A toy robot pushes itself along by one braked wheel while its other wheels roll. This is the tread of those wheels.

- Wheel core: acetal, 16 mm wide, tapering from 12.3 to 11.9 mm across, without flanges. The tread must stay on by itself and be fitted by hand at the bench.
- The axle lies 9 mm above the floor, in an arch of 20 mm diameter that is 17.6 mm wide.
- A plastic brake shoe, 4 mm wide, presses up to 0.9 mm into the tread once a second.
- It must pass 5 N from the core to the floor, and carry up to 11 N.
- Floors: laminate, tile and wood; it must not mark them.
- Quantity: 400,000 a year, four to a toy.

Grip and a soft bite for the brake shoe call for an elastomer. I take a thermoplastic one, TPE, because it runs on the same injection machines as hard plastics and needs no curing.

The ring is moulded 18 mm across and 16 mm wide, to suit the axle height and the core. Its bore is 11.5 mm, so it is stretched by about 5% on the core. That holds it without glue or flanges, and it can still be pushed on by hand. Once fitted it grows to about 18.4 mm across, which the arch still clears, but the shoe then goes 0.2 mm deeper. The wall is 3.25 mm, about three times the depth to which the shoe presses.

Both outer edges have a 1 mm radius, so that they don't catch when the toy turns on the spot. The mould parts in the tyre's middle.

The model, in FreeCAD:

```python
"""Tyre. It is stretched by 5% over its roller."""

import FreeCAD as App
import Part
from FreeCAD import Vector

TYRE_D = 18
TYRE_WIDE = 16
RIM_D = 12

half, bore = TYRE_WIDE / 2, RIM_D / 2 - 0.25
tyre = Part.makeCylinder(TYRE_D / 2, TYRE_WIDE, Vector(0, 0, -half))
rims = [e for e in tyre.Edges if isinstance(e.Curve, Part.Circle)]
tyre = tyre.makeFillet(1, rims)
tyre = tyre.cut(Part.makeCylinder(bore, TYRE_WIDE + 2, Vector(0, 0, -half - 1)))

result = tyre
Part.show(result)
```
